A piston in an electric cylinder must not spin with its screw while the tool plate is off, and two of these keys prevent it. Each sits loose in a round-ended pocket in the piston, 10 mm along the axis and 6 mm wide, with its floor 13 mm from the cylinder's axis and its mouth at 15.5 mm. It reaches into a keyway 6.3 mm wide in the anodised aluminium body, which starts at the 16 mm bore radius and ends 18 mm from the axis. The screw's peak torque of 0.95 Nm puts about 28 N on each key. They slide 50 mm at up to 450 mm/s in grease. With two in each cylinder, 6,000 are needed a year.

Acetal slides well on anodised aluminium, and 6,000 small pieces a year suit a mould.

The key is 5.8 mm wide at its foot and 4.6 mm high. Its top therefore lies 17.6 mm from the axis, 0.4 mm short of the keyway's floor, and the keyway itself keeps it in the pocket. About 1.4 mm of straight flank, 4 mm long, bears on the keyway's side: 28 N there is 5 MPa.

The sides have 1° of draft, and the top edge is rounded by 0.5 mm. A hollow from below, 2.6 mm deep, leaves a 2 mm crown and side walls of 1.9 mm, so there is no thick middle to sink. The round ends are cut flat, for an overall length of 8.8 mm; the gate goes on a flat, where its mark can't touch the pocket.

CAD program (CadQuery, mm):

```python
"""Slider: the key, with its foot at Z = 0 on the pocket's floor, 13 mm from the cylinder's axis. Z points away from that axis, and X runs along it."""

import cadquery as cq

SLIDER_W = 6
SLIDER_L = 10
SLIDER_H = 4.6
SLIDER_WALL = 2
SLIDER_PLAY = 0.2
GATE_FLAT = 0.5  # on the slider's ends, so that its gate mark clears the pocket

profile = (
    cq.Sketch()
    .slot(SLIDER_L - SLIDER_W, SLIDER_W - SLIDER_PLAY)
    .rect(SLIDER_L - SLIDER_PLAY - 2 * GATE_FLAT, SLIDER_W, mode="i")
)

pocket = (
    cq.Workplane("XY")
    .slot2D(SLIDER_L - 2 * SLIDER_WALL, SLIDER_W - 2 * SLIDER_WALL)
    .extrude(SLIDER_H - SLIDER_WALL, taper=1)
)

slider = (
    cq.Workplane("XY")
    .placeSketch(profile)
    .extrude(SLIDER_H, taper=1)
    .faces(">Z")
    .edges()
    .fillet(0.5)
    .cut(pocket)
)

result = slider
```
